A transporter's twin-wheel axle rocks on a fixed journal. Something must keep it from sliding off the journal's free end.

Datum: the journal's end face and axis.

- The journal is 140 mm across, with six M20 threads, 35 mm deep, on a 100 mm circle.
- The axle's bronze bush ends in a flange 176 mm across. Its bearing face runs from 158 mm outward and lies up to 0.5 mm behind the journal's end.
- The axle rocks 5 degrees either way against the piece.
- The journal can slope up toward its free end by 23 degrees. Weight, driving and braking then push the axle outward with up to 130 kN.
- A rubber V-ring for a 176 mm shaft has to sit beside the bush and keep grit out; it needs 7.5 mm of seat.
- Mud and water; must come off for bush changes.
- 80 are needed each year.

A plain disc does all of this. At 176 mm across it covers the bush's flange exactly, and its rim is the seat for the V-ring.

Thickness follows from bending at the screws. The 130 kN acts at a mean radius of 83.5 mm, the screws hold at 50 mm, and 188 mm of metal is left between the holes on that circle. At 25 mm thick that gives about 220 MPa; S355 yields at 345 MPa in this thickness. The rim is then also much wider than the 7.5 mm the seal needs.

Pressure on the bronze is 130 kN over 4,700 mm², about 28 MPa.

The disc is laser-cut from 30 mm plate, with 2 mm to spare all round. Its rim and the face toward the bush are then turned, the face to Ra 0.8: rolling scale would wear the bronze, and a raw laser edge would let grit in under the V-ring. The turned face is greased and stays free of paint. Last, the six 21 mm holes are drilled. They clear M20 screws, so the disc comes off with ordinary tools and the axle can be drawn from its journal.

The part in CadQuery (millimetres):

```python
"""Thrust plate. Holds the axle on its journal; the only torque on it is the friction of the axle's bush"""

import cadquery as cq

COLLAR_D = 176
THRUST_PLATE_T, THRUST_PCD, THRUST_BOLTS = 25, 100, 6

result = (
    cq.Workplane("XY")
    .circle(COLLAR_D / 2)
    .polarArray(THRUST_PCD / 2, 180 / THRUST_BOLTS, 360, THRUST_BOLTS)
    .circle(10.5)
    .extrude(THRUST_PLATE_T)
)
```
